- Service door in the right side of a parcel drone, over the cargo hooks' drive.
- Datum: on the ground, midway between the legs; x right, y forward, z up.
- Opening: y -198 to 171, z 85 to 345. The hull's side is upright, at x = 207, 216 and 219 for y = -100, 0 and 110. Below a line from (y 36, z 85) to (y 251, z 238) it steps in to x = 196. There the opening runs on to y 178, the rear face of the front leg; the cargo rail on the leg's outer side reaches x = 178.2.
- Hinge axis: x 194, y -198. Two 2 mm pins at z 172 and 282, in post knuckles with 12.6 mm between them.
- Lock: 8 mm square bolt at x 208.5, z 268; its nose reaches back to y 165.5 and withdraws 6 mm.
- Magnets, 6 × 3 mm, in the jamb at x 209, y 161, z 215 and 320.
- Sensor face at x 209.5, y 163, z 284; it sees steel at 0.8 mm.
- Linkage crosses the lower edge at y 0 to 15.
- Suction 200 Pa; rain. 50 a year.

The door follows a curved hull and carries hinges, a catch and a sensor target. At 50 a year I print all of that as one piece of PA12 and paint it.

Printed pieces this long stray by about 0.3%, or 1.1 mm over 370 mm. So the door keeps 1.6 mm at its front and top edges, and the bolt has 2 mm above and below it in its staple. Below the sloping line the front edge is level with the leg's rear face and needs no such gap: it stands 0.5 mm outboard of the rail, with nothing ahead of it.

The skin is 1.2 mm, with a 7 mm deep rim and two 15 mm ribs at z 203 and 292. Suction pulls with 200 Pa × about 0.09 m² = 18 N, which hinges and bolt share.

The staple's bar is 3 mm thick and stands inboard of the bolt with 0.75 mm of play. Magnets in two bosses draw the door home; a screw head on a third is the sensor's target.

The knuckles are 12 mm high, with 0.3 mm at each end and a 2.3 mm bore. A notch in the lower edge lets the linkage pass.

The part in CadQuery (millimetres):

```python
"""Right door."""

import math
import cadquery as cq

PILOT_22 = 1.7
GLUE_FIT = 0.2  # a printed hole is so much wider than what is bonded into it
WALL = 1.2
FLANGE = 7
SEAM = 0.4
DOOR_GAP = 1.6
BELT, SKIRT_Z, DOOR_TOP, TOP = 368, 85, 345, 523
DOOR_REAR = -198
DOOR_FRONT = 171
CHIN_Y = 251
WATERLINE = [(0, -391), (62, -386), (113, -363), (146, -324), (182, -240), (207, -100), (216, 0), (219, 110), (213, 240), (191, 315), (135, 415)]
CHIN = [(36, SKIRT_Z), (356, 313)]
EDGE_R = 7
BAY_X = 178
DOOR_PANEL_X, DOOR_PANEL_Y = 196, 178
HINGE = (194, DOOR_REAR)
HINGE_Z = (172, 282)
KNUCKLE_R = 3
KNUCKLE_H = 12
HINGE_PIN = (2, 26)
CATCH_X, CATCH_Y, CATCH_Z, MAGNET = 209, 161, (215, 320), (6, 3)
DOOR_RIBS, DOOR_RIB_DEPTH = (203, 292), 15
LATCH_X = 208.5
LATCH_Z = 268
LATCH_BAR = 8
LATCH_ENDS = (165.5, 204)
LATCH_PLAY = (0.75, 2.5, 2)  # of the bolt in the door's staple, along x, y and z
DOOR_SENSOR = (209.5, 163, 284)
TUBE = 20
LEG_X = 167
RAIL_T = 1.2
RAIL_X = LEG_X + TUBE / 2 + RAIL_T  # its outer face
HOOK_AXIS = (186, 76)
CRANK_R = 18
CRANK_T = 5
HORN_END = 4.5
LINK_T = 5
PIVOT = (4, 6, 3)
THRUST_WASHER = (9, 4.3, 0.8)
SERVO_Y = -11
HORN_FACE = 16.6
SENSOR_GAP = 0.8
TARGET_X = DOOR_SENSOR[0] + SENSOR_GAP + 1.8  # a screw's head stands on it
HORN_Y = SERVO_Y + HORN_FACE
CRANK_Y = HORN_Y - CRANK_T / 2
LINK_Y = HORN_Y + THRUST_WASHER[2] + LINK_T / 2


def inset(points, by):
    """An anticlockwise polygon with every side moved inward."""
    out = []
    for a, b, c in zip(points[-1:] + points, points, points[1:] + points[:1]):
        u = cq.Vector(b[0] - a[0], b[1] - a[1]).normalized()
        v = cq.Vector(c[0] - b[0], c[1] - b[1]).normalized()
        k = by / (1 + u.dot(v))
        out.append((b[0] - (u.y + v.y) * k, b[1] + (u.x + v.x) * k))
    return out


def prism(points, x0, x1):
    """A polygon in y and z, from x0 to x1."""
    return cq.Workplane("YZ", origin=(x0, 0, 0)).polyline(points).close().extrude(x1 - x0)


def block(x0, x1, y0, y1, z0, z1):
    return cq.Workplane("XY", origin=(x0, y0, z0)).box(x1 - x0, y1 - y0, z1 - z0, centered=False)


def rod(d, start, length):
    """A cylinder along x."""
    return cq.Workplane("YZ", origin=start).circle(d / 2).extrude(length)


def chin_height(y):
    (y0, z0), (y1, z1) = CHIN
    return z0 + (y - y0) * (z1 - z0) / (y1 - y0)


def plumb_hull(wall, z0, z1):
    """The hull's outline below the belt, from z0 to z1."""
    points = [(-x, y) for x, y in WATERLINE[:0:-1]] + WATERLINE
    knots = [0.0]
    for a, b in zip(points, points[1:]):
        knots.append(knots[-1] + math.dist(a, b))
    outer = cq.Edge.makeSpline([cq.Vector(x, y, 0) for x, y in points], parameters=knots)
    tangents = [outer.tangentAt(k, mode="parameter") for k in knots]
    ring = [(x - t.y * wall, y + t.x * wall) for (x, y), t in zip(points, tangents)]
    return cq.Workplane("XY", origin=(0, 0, z0)).spline(ring, parameters=knots).close().extrude(z1 - z0)


def door_body(wall):
    """The right door: the hull's side down to the chin line."""
    side = inset([(-230, 60), (1, 60), (CHIN_Y, chin_height(CHIN_Y)), (CHIN_Y, 360), (-230, 360)], wall)
    body = (
        plumb_hull(wall, 50, BELT)
        .intersect(block(BAY_X - 20 + wall, 300, -300, 300, 0, TOP))
        .intersect(prism(side, 0, 300))
    )
    if wall < FLANGE:
        body = (
            body.edges()
            .filter(lambda e: e.Center().x > DOOR_PANEL_X and abs(e.Center().z - chin_height(e.Center().y)) < 3 and e.Length() > 200)
            .fillet(EDGE_R - wall)
        )
    return body.union(block(BAY_X - 10 + wall, DOOR_PANEL_X - wall, -20, DOOR_PANEL_Y + 20, 70, 220))


def knuckle(z, height, r=KNUCKLE_R):
    return cq.Workplane("XY", origin=(*HINGE, z - height / 2)).circle(r).extrude(height)


rear, front, top, under = DOOR_REAR + SEAM / 2, DOOR_FRONT - DOOR_GAP, DOOR_TOP - DOOR_GAP, DOOR_GAP + 0.5
rim = [
    (rear, SKIRT_Z),
    (DOOR_PANEL_Y, SKIRT_Z),
    (DOOR_PANEL_Y, chin_height(DOOR_PANEL_Y) - under),
    (front, chin_height(front) - under),
    (front, top),
    (rear, top),
]

door = (
    door_body(0)
    .intersect(prism(rim, BAY_X, 300))
    .cut(door_body(WALL).intersect(prism(inset(rim, WALL), 100, 300)))
    .cut(door_body(FLANGE))  # leaves a stiffening rim
    .cut(block(RAIL_X, HOOK_AXIS[0] + CRANK_R + HORN_END + 3, CRANK_Y - CRANK_T, LINK_Y + LINK_T + PIVOT[2], 0, SKIRT_Z + 5))  # the link passes here
    .union(block(RAIL_X + 0.5, DOOR_PANEL_X - 1, DOOR_PANEL_Y - WALL, DOOR_PANEL_Y, SKIRT_Z, chin_height(DOOR_PANEL_Y) - under - 1))  # closes the gap to the leg
)

for z in DOOR_RIBS:
    rib = plumb_hull(WALL / 2, z, z + WALL).cut(plumb_hull(DOOR_RIB_DEPTH, z - 1, z + 3))
    door = door.union(rib.intersect(block(RAIL_X + 2, 300, rear + WALL / 2, front - WALL / 2, 0, TOP)))

inside = plumb_hull(WALL / 2, 100, 400)
for z in CATCH_Z:  # bosses with the magnets
    boss = block(CATCH_X, CATCH_X + 14, CATCH_Y - 5, CATCH_Y + 5, z - 5, z + 5)
    door = door.union(boss.intersect(inside)).cut(rod(MAGNET[0] + GLUE_FIT, (CATCH_X, CATCH_Y, z), MAGNET[1]))

# the bolt's staple, and the seat of the screw that the sensor sees
half = LATCH_BAR / 2 + LATCH_PLAY[2]
catch, end = LATCH_X - LATCH_BAR / 2 - LATCH_PLAY[0], LATCH_ENDS[0] - LATCH_PLAY[1]
target = (TARGET_X, *DOOR_SENSOR[1:])
staple = block(catch - 3, 230, end - 2, front, LATCH_Z - half - 1.6, LATCH_Z + half + 1.6)
door = (
    door.union(staple.intersect(inside))
    .union(rod(6, target, 15).intersect(inside))
    .cut(block(catch, 217, end, DOOR_FRONT, LATCH_Z - half, LATCH_Z + half))
    .cut(rod(PILOT_22, target, 5.2))
)

for z in HINGE_Z:
    door = (
        door.cut(knuckle(z, HINGE_PIN[1] + 0.6, KNUCKLE_R + 0.4))
        .cut(block(RAIL_X, HINGE[0], rear - 1, HINGE[1] + KNUCKLE_R + 0.4, z - HINGE_PIN[1] / 2 - 0.3, z + HINGE_PIN[1] / 2 + 0.3))
        .union(knuckle(z, KNUCKLE_H))
        .union(block(HINGE[0] - 4, HINGE[0] - 0.5, rear + 1, rear + 6, z - KNUCKLE_H / 2, z + KNUCKLE_H / 2))
        .cut(knuckle(z, 60, HINGE_PIN[0] / 2 + 0.15))
    )

result = door
```
